Rear handle of a 12.6 kg air wrench, for one gloved hand, also carrying the air controls. Datum: front face on the tool axis, x rearward, z up.

- Motor housing: 116 mm square; M8 screws at y = ±45, z = 45 and -34.
- Motor: 52 mm hub, 13 mm deep; 5 mm dowels at (±36, -15); 8.5 mm feeds at (±12, -35); 7 mm vent at (0, -45).
- Reverse valve, upright at x = 40.5 from z = -86: 26 mm sleeve, 39 mm long; outlets at z = -53.5, 55 degrees each side of forward; supply from behind at z = -63; 4 mm cross pin at x = 30, z = -76.5; detent spring, 4 mm, at x = 56.5.
- Throttle, upright at x = 94.5: M24 x 1.5 inlet from z = -86, seat at z = -64, 11 mm rod guide up to z = -7.
- Trigger: 5 mm lever, 16 mm button; 4 mm pins at (78.5, 12) and (92.5, 24).
- 8.3 bar. 3,000 a year.

The hand should push along the tool axis, so the grip stands upright behind the flange, joined to it above by an arch and below by a shelf. The closed D also guards the trigger.

Valve bores make the foot thick, which suits gravity die-casting in A356 better than pressure die-casting. Everything parts on the middle plane, with 2 degrees of draft on grip and shelf; a sand core forms the trigger's pocket. The foot is 38 mm wide and leaves 6 mm beside the 26 mm sleeve bore: 0.83 x 13 / 6 = 1.8 MPa at 8.3 bar. The real risk is porosity, so it needs a riser and a leak test.

The supply and the two feeds are straight 8.5 mm drillings. Two slope from the flange to the reverse valve. The third comes in from the rear, crosses the throttle bore, and is closed by an M10 plug. The throttle bore steps down upward, so each piece passes the bore below its own. The screw heads sit in spot-faced seats.

The model, in FreeCAD:

```python
"""Handle."""

import FreeCAD as App
import Part
from FreeCAD import Vector
from math import asin, cos, degrees, pi, radians, sin, sqrt, tan

SQUARE, BOLT_AT, CORNER_R = 58, 45, 8
BOLT_HOLE = 9
REAR_BOLTS = [(a * BOLT_AT, z, seat) for z, seat in ((BOLT_AT, 11.5), (-34, 21.5)) for a in (1, -1)]
HUB_R = 26
PORT_D, VENT_D, VENT_Z = 8.5, 7, -45
FEEDS = [(12, -35), (-12, -35)]
DOWELS = [(36, -15), (-36, -15)]
DOWEL_D = 5
GRIP_ROWS = [((-5, 20), (-5, 58), 47, 3), ((18, 32), (9, 66), 42, 2.8), ((30, 52), (25, 72.5), 30, 2.6), ((43, 62), (45, 75.5), 20, 2.6),
             ((56, 63), (67, 76), 16.5, 2.6), ((62.5, 57), (90, 70.5), 16, 2.8), ((64.5, 44), (105, 50), 16, 3), ((67, 26), (110.5, 26), 16, 3),
             ((78, 3), (113.5, 3), 15.5, 2.6), ((81, -17), (114.5, -17), 15.5, 2.5), ((73, -34), (114.5, -34), 17, 2.5), ((50, -47), (114.5, -47), 19.5, 2.8)]
SHELF_ROWS = [((x, low), (x, high), half, n) for x, low, high, half, n in ((8, -53, -30, 52, 5), (26, -53, -35, 51, 5), (45, -53.5, -38, 41, 5), (70, -54, -40, 30, 4.5),
              (95, -55, -41, 22.5, 4), (108, -55, -41.5, 17, 3.5), (114.5, -54.5, -42, 10, 3), (117, -52, -44, 3, 2.5))]
GUSSET_ROWS = [((x, low), (x, -45), half, 6) for x, low, half in ((6, -53, 22), (22, -58.5, 21.5), (40, -66, 18.5))]  # wall round the feed passages
FLANGE_T, FLANGE_CROWN_R, FLANGE_LEAN, WASHER_ROOM = 22, 350, 5, 17
FOOT_Z, FOOT_R, SPOOL_X, THROTTLE_X = -86, 19, 40.5, 94.5
HUB_DEPTH, DOWEL_DEPTH, VENT_L = 14, 7, 30.5
PIVOT = (78.5, 12)
STOP_PIN = (92.5, 24)
PIN_SMALL = 4
LEVER_T, BUTTON_W = 5, 16
POCKET_OUTLINE = [(52, 19, 2), (77.5, 19, 3), (82.5, 61, 4), (45, 65, 2)]
SLIT_OUTLINE = [(60, 2, 2), (102, 2, 4), (105.5, 35, 4), (60, 42, 2)]
THROAT_D, BARREL_D, GUIDE_D, BARREL_Z = 11.8, 11.5, 11, (-49, -36)  # each bore lets the next one's piece pass
SEAT_Z = -64
SEAT_CONE = 1.85
GUIDE_Z = -31
GUIDE_L = 24
ROD_ROOM_D = 4.5
SUPPLY_Z = (-55, -65.8)
PLUG_D, PLUG_PITCH, PLUG_L, PLUG_AT = 10, 1, 8, 19
INLET_THREAD = 24
INLET_PITCH = 1.5
INLET_IN = 11
RELIEF_L = 3.15
INLET_SEAL_R = 12.75
SLEEVE_R = 13
SPOOL_ROOM = 44.5
PORT_Z = 32.5
KEEPER_Z = 9.5
KEEPER_AT = 10.5
DETENT_AT = 16
DETENT_D = 4.1
DETENT_L = 12
DRAFT = 2


def polar(r, angle):
    return r * cos(radians(angle)), r * sin(radians(angle))


def slab(points, width):
    """A plate across y = 0 through (x, z, corner radius)."""
    corners = [Vector(x, -width / 2, z) for x, z, r in points]
    body = Part.Face(Part.makePolygon(corners + corners[:1])).extrude(Vector(0, width, 0))
    for x, z, r in points:
        corner = Vector(x, 0, z)
        edge = min(body.Edges, key=lambda e: e.CenterOfMass.distanceToPoint(corner))
        body = body.makeFillet(r, [edge])
    return body


def rod(d, start, end):
    """A round bar or hole from one point to another."""
    way = Vector(end) - Vector(start)
    return Part.makeCylinder(d / 2, way.Length, Vector(start), way)


def drilled(d, start, end):
    """A hole that ends in the drill's point."""
    way = Vector(end) - Vector(start)
    return rod(d, start, end).fuse(Part.makeCone(d / 2, 0, 0.3 * d, Vector(end), way))


def square(at, grow=0):
    """The crowned square, grown or shrunk all round."""
    crown = SQUARE - CORNER_R - BOLT_AT
    side_r = (BOLT_AT ** 2 + crown ** 2) / (2 * crown)
    dx, dy = polar(CORNER_R + grow, degrees(asin(BOLT_AT / side_r)))
    x, y, diagonal = BOLT_AT + dx, BOLT_AT + dy, BOLT_AT + (CORNER_R + grow) / sqrt(2)
    points = [(SQUARE + grow, 0), (x, y), (diagonal, diagonal), (y, x)]
    start, edges = Vector(at, x, -y), []
    for _ in range(4):
        side, corner, middle, end = [Vector(at, u, v) for u, v in points]
        edges += [Part.Arc(start, side, corner).toShape(), Part.Arc(corner, middle, end).toShape()]
        start = end
        points = [(-v, u) for u, v in points]
    return Part.Face(Part.Wire(edges))


def spline(points, ways):
    """A smooth cubic through evenly timed points, with the speeds at both ends."""
    last = len(points) - 1
    poles = [points[0], points[0] + ways[0] * (1 / 3), *points[1:-1], points[-1] - ways[1] * (1 / 3), points[-1]]
    for _ in range(40):  # settles the inner poles until the curve meets the points
        for k in range(2, last + 1):
            before, after = 3 if k == 2 else 2, 3 if k == last else 2
            poles[k] = (points[k - 1] * 12 - poles[k - 1] * before - poles[k + 1] * after) * (1 / (12 - before - after))
    curve = Part.BSplineCurve()
    curve.buildFromPolesMultsKnots(poles, [4] + [1] * (last - 1) + [4], [float(k) for k in range(last + 1)], False, 3)
    return curve.toShape()


def oval(a, b, half, n, pull):
    """A cast section: it spans a to b on the parting and stands half to each side, with draft; n 2 is round, 6 nearly square."""
    a, b = Vector(a), Vector(b)
    mid, across, halves = (a + b) * 0.5, (b - a) * 0.5, []
    lean = tan(radians(DRAFT)) * half / across.Length
    for side in (1, -1):
        rise = Vector(pull) * (half * side)
        spots = [polar((abs(cos(k * pi / 16)) ** n + sin(k * pi / 16) ** n) ** (-1 / n), k * 180 / 16) for k in range(17)]
        points = [mid + across * (side * u * (1 - lean * v)) + rise * v for u, v in spots]
        ways = [(rise * way - across * (side * lean)) * (pi / 16) for way in (1, -1)]
        halves.append(spline(points, ways))
    return Part.Wire(halves)


def skin(rows):
    """A flowing body of the rear handle, parted at y = 0."""
    sections = [oval((a[0], 0, a[1]), (b[0], 0, b[1]), half, n, (0, 1, 0)) for a, b, half, n in rows]
    return Part.makeLoft(sections, True, False, False, 8)


HANDLE_PINS = [PIVOT, STOP_PIN, (SPOOL_X - KEEPER_AT, FOOT_Z + KEEPER_Z)]
FEED_PASSAGES = [(Vector(0, y, z), Vector(SPOOL_X - 4, y * 0.95, FOOT_Z + PORT_Z - 3)) for y, z in FEEDS]
SUPPLY_WAY = (Vector(SPOOL_X, 0, SUPPLY_Z[1]) - Vector(THROTTLE_X, 0, SUPPLY_Z[0])).normalize()
PLUG_TOP = Vector(THROTTLE_X, 0, SUPPLY_Z[0]) - SUPPLY_WAY * PLUG_AT


def handle_casting():
    crown = (
        Part.makeCylinder(FLANGE_CROWN_R, 4 * SQUARE, Vector(0, 0, -2 * SQUARE))
        .rotated(Vector(0, 0, 0), Vector(0, 0, 1), 180)
        .translated(Vector(-FLANGE_CROWN_R, 0, 0))
        .rotated(Vector(0, 0, 0), Vector(0, 1, 0), -FLANGE_LEAN)
        .translated(Vector(FLANGE_T, 0, 0))
    )
    flange = square(-6, 0.7).extrude(Vector(3 * FLANGE_T, 0, 0)).common(crown)
    front = max(flange.Faces, key=lambda f: f.CenterOfMass.x)
    flange = flange.makeFillet(4, front.Edges)
    skins = [skin(SHELF_ROWS), skin(GUSSET_ROWS), skin(GRIP_ROWS)]
    left, right, z = SPOOL_X - 0.5, THROTTLE_X + 0.5, FOOT_Z - 6
    outline = [
        Part.LineSegment(Vector(left, -FOOT_R, z), Vector(right, -FOOT_R, z)),
        Part.Arc(Vector(right, -FOOT_R, z), Vector(right + FOOT_R, 0, z), Vector(right, FOOT_R, z)),
        Part.LineSegment(Vector(right, FOOT_R, z), Vector(left, FOOT_R, z)),
        Part.Arc(Vector(left, FOOT_R, z), Vector(left - FOOT_R, 0, z), Vector(left, -FOOT_R, z)),
    ]
    foot = Part.Face(Part.Wire([c.toShape() for c in outline])).extrude(Vector(0, 0, 44))
    mark = Part.makeBox(1.2, 1.2, 6, Vector(SPOOL_X - 0.6, -FOOT_R - 0.6, FOOT_Z + 2))  # the mark that the reverse valve's knob is set by
    return flange.fuse(skins).fuse(foot).cut(mark)


def trigger_pocket():
    return slab(POCKET_OUTLINE, BUTTON_W + 2).fuse(slab(SLIT_OUTLINE, LEVER_T + 1))


THROTTLE_BORE = [(INLET_SEAL_R + 0.5, FOOT_Z), (INLET_SEAL_R, FOOT_Z + 0.5), (INLET_SEAL_R, FOOT_Z + RELIEF_L), (INLET_THREAD / 2, FOOT_Z + RELIEF_L), (INLET_THREAD / 2, FOOT_Z + INLET_IN + 2.5),
                 ((INLET_THREAD - INLET_PITCH) / 2, FOOT_Z + INLET_IN + 2.5), ((INLET_THREAD - INLET_PITCH) / 2, SEAT_Z),
                 (THROAT_D / 2 + SEAT_CONE, SEAT_Z), (THROAT_D / 2, SEAT_Z + SEAT_CONE), (THROAT_D / 2, BARREL_Z[0]), (BARREL_D / 2, BARREL_Z[0] + 0.1), (BARREL_D / 2, BARREL_Z[1]), (GUIDE_D / 2, BARREL_Z[1]),
                 (GUIDE_D / 2, GUIDE_Z + GUIDE_L - 1), (GUIDE_D / 2 - 0.1, GUIDE_Z + GUIDE_L - 1), (GUIDE_D / 2 - 0.1, GUIDE_Z + GUIDE_L), (ROD_ROOM_D / 2, GUIDE_Z + GUIDE_L), (ROD_ROOM_D / 2, SLIT_OUTLINE[0][1] + 2)]

bore_outline = [*THROTTLE_BORE, (0, THROTTLE_BORE[-1][1]), (0, THROTTLE_BORE[0][1]), THROTTLE_BORE[0]]
throttle_bore = (
    Part.Face(Part.makePolygon([Vector(THROTTLE_X + r, 0, z) for r, z in bore_outline]))
    .revolve(Vector(THROTTLE_X, 0, 0), Vector(0, 0, 1), 360)
)

room = Part.makeBox(4 * SQUARE, 4 * SQUARE, 4 * SQUARE, Vector(0, -2 * SQUARE, FOOT_Z))
p = handle_casting().common(room).cut(trigger_pocket())
for y, z, seat in REAR_BOLTS:
    p = p.cut(rod(BOLT_HOLE, (0, y, z), (seat, y, z))).cut(rod(WASHER_ROOM, (seat, y, z), (THROTTLE_X, y, z)))
for x, z in HANDLE_PINS:
    p = p.cut(rod(PIN_SMALL, (x, -SQUARE, z), (x, SQUARE, z)))
p = p.cut(rod(2 * HUB_R, (0, 0, 0), (HUB_DEPTH, 0, 0)))  # seat of the motor's hub
for at in DOWELS:
    p = p.cut(rod(DOWEL_D + 0.2, (0, *at), (DOWEL_DEPTH, *at)))
p = p.cut(throttle_bore)
for d, x, depth in ((2 * SLEEVE_R, SPOOL_X, SPOOL_ROOM), (DETENT_D, SPOOL_X + DETENT_AT, DETENT_L)):
    p = p.cut(rod(d, (x, 0, FOOT_Z), (x, 0, FOOT_Z + depth)))
p = p.cut(rod(PORT_D, PLUG_TOP, (SPOOL_X, 0, SUPPLY_Z[1])))  # air passages
for d, depth in ((PLUG_D, PLUG_L + 2), (PLUG_D - PLUG_PITCH, PLUG_AT)):
    p = p.cut(rod(d, PLUG_TOP - SUPPLY_WAY * 8, PLUG_TOP + SUPPLY_WAY * depth))
for a, b in FEED_PASSAGES:
    p = p.cut(drilled(PORT_D, a - (b - a) * 0.1, b))
p = p.cut(rod(VENT_D, (0, 0, VENT_Z), (VENT_L, 0, VENT_Z)))

result = p.removeSplitter()
Part.show(result)
```
